Design the long enclosure of a 480 V three-phase comb busbar, 1,026 mm long. Heights z count from the cover's underside, y from the middle plane.

- Three copper strips, 1.5 x 12 mm, stand at y = 0 and ±6.5; top edges z = 25.2 (middle) and 23.2. The outer strips' legs lean inward from z = 7.7 to y = 0 at z = 0.
- The cover's floor ends at z = 1.6. Its skirts, inner faces y = ±9, end at z = 4.4; catches reach in to ±8.3, undersides at z = 3.2.
- End caps slide on 5 mm, with 20.4 mm between their sides and their roof at z = 28.7. Their 1.2 mm fins enter 8 mm at y = ±1.7 (z 8.5 to 18.5) and ±4.8 (z 12.9 to 26.5).

Faults push each strip sideways with 5.6 N/mm. Phases need 8 mm over surfaces, even across a sawn end. Mark cuts every 54 mm. Expect 90 °C; 20,000 a year.

The section is constant over a metre, so I extrude it, in flame-retardant polycarbonate for the 90 °C. It is a channel 20 mm wide with its roof at z = 28.5 and 2 mm walls, open downward so that the strips can be stood in.

Two 1.5 mm partitions hang to z = 7, just clear of the leaning legs. Ribs 1 mm thick leave each strip 0.25 mm a side. On the partitions they are staggered, at z = 19.2 inside and 12.2 outside. Ribs at one height would let the surface path run straight across a sawn end; staggered, it is a little over 9 mm. In a fault the partition leans through its lower rib on the outer strip, and so on the wall.

Stops under the roof, 0.3 mm above the strips, pass on the fitter's push. The lower edges are thin lips with outward barbs. They are drawn 0.3 mm too wide, so they press against the skirts. Ticks 0.2 mm deep are engraved on the front.

The model, in build123d:

```python
"""Housing. Extruded channel with a chamber for each phase and barbed lips for the cover."""

from build123d import *

PITCH = 18
PHASES = 3
LEGS = 19
PINS = PHASES * LEGS
GROUP = PHASES * PITCH
LENGTH = PINS * PITCH
DEPTH = 20
HEIGHT = 28.5
SEAM = 4.7
WALL = 2.0  # 24 MPa under the 5.6 N/mm between flat spines in a 10 kA fault
FLOOR = 1.6  # of the cover
PARTITION = 1.5
WEB = 1.0  # ribs, lips and skirts
PLAY = 0.1  # between a sprung lip and the catch of its skirt
SLACK = 0.3  # against an extruded size
ROOF_R = 0.8
SEAM_R = 0.1
HOOK_Z, HOOK, HOOK_LAND = 3.2, 0.7, 0.3  # barbs of lips and skirts
LIP_SPRING = 0.3  # the lips are drawn free, so far into the skirts that they press
PARTITION_Z = 7  # lower edge
MARK_L, MARK_DEEP = 14, 0.2  # ticks that the bar is sawn to length by
MARK_FOOT = 4  # their short part above the seam
COPPER = 1.5
LAYER = 6.5  # from spine to spine
SPINE_H = 12  # 18 mm2
SPINE_TOP = 25.2  # of the middle spine
SPINE_DROP = 2  # the outer spines stand lower by what their cranks take, so one blank serves all three
SPINE_PLAY = 0.5
SIDE = DEPTH / 2
CEILING = HEIGHT - WALL
INNER_RIB_Z = SPINE_TOP - SPINE_H / 2
OUTER_RIB_Z = SPINE_TOP - SPINE_DROP - SPINE_H + WEB
LIP_Z = FLOOR + SLACK
MARKS = [GROUP * i - LENGTH / 2 for i in range(1, LEGS)]

crest = SIDE - WEB + LIP_SPRING
neck = crest - HOOK - PLAY
inner = neck - WEB
slot, outer_top = (COPPER + SPINE_PLAY) / 2, SPINE_TOP - SPINE_DROP
in_roof, in_wall = CEILING + WEB, SIDE - WEB
with BuildPart() as housing:
    with BuildSketch(Plane.YZ) as section:
        Polygon((0, HEIGHT), (0, CEILING), (SIDE - WALL, CEILING), (SIDE - WALL, SEAM + WALL),
                (inner, SEAM + WALL), (inner, LIP_Z), (neck, LIP_Z),
                (crest, HOOK_Z - HOOK_LAND), (crest, HOOK_Z), (neck, HOOK_Z), (neck, SEAM),
                (SIDE, SEAM), (SIDE, HEIGHT), align=None)
        seam, roof = section.vertices().group_by(Axis.X)[-1].sort_by(Axis.Y)
        fillet(roof, ROOF_R)
        fillet(section.vertices().sort_by_distance(seam)[0], SEAM_R)
        # Partition, and stops that keep the spines off the roof
        for y, low, width in ((LAYER / 2, PARTITION_Z, PARTITION),
                              (0, SPINE_TOP + SLACK, WEB), (LAYER, outer_top + SLACK, WEB)):
            with Locations((y, (low + in_roof) / 2)):
                SlotOverall(in_roof - low, width, rotation=90)
        # Guide ribs, staggered on the partition for a little over 9 of creepage across a sawn face
        for y0, y1, z in ((slot, (LAYER + WEB) / 2, INNER_RIB_Z), ((LAYER - WEB) / 2, LAYER - slot, OUTER_RIB_Z),
                          (LAYER + slot, in_wall, OUTER_RIB_Z), (LAYER + slot, in_wall, outer_top - WEB)):
            with Locations(((y0 + y1) / 2, z)):
                SlotOverall(y1 - y0, WEB)
        mirror(about=Plane.YZ)
    extrude(amount=LENGTH / 2, both=True)
    # A sawing tick after each group of three pins
    for z, length in ((HEIGHT, -MARK_L), (SEAM, MARK_FOOT)):
        with BuildSketch(Plane.XY.offset(z)):
            with Locations([(x, -SIDE) for x in MARKS]):
                RegularPolygon(MARK_DEEP, 4)
        extrude(amount=length, mode=Mode.SUBTRACT)

result = housing.part
```
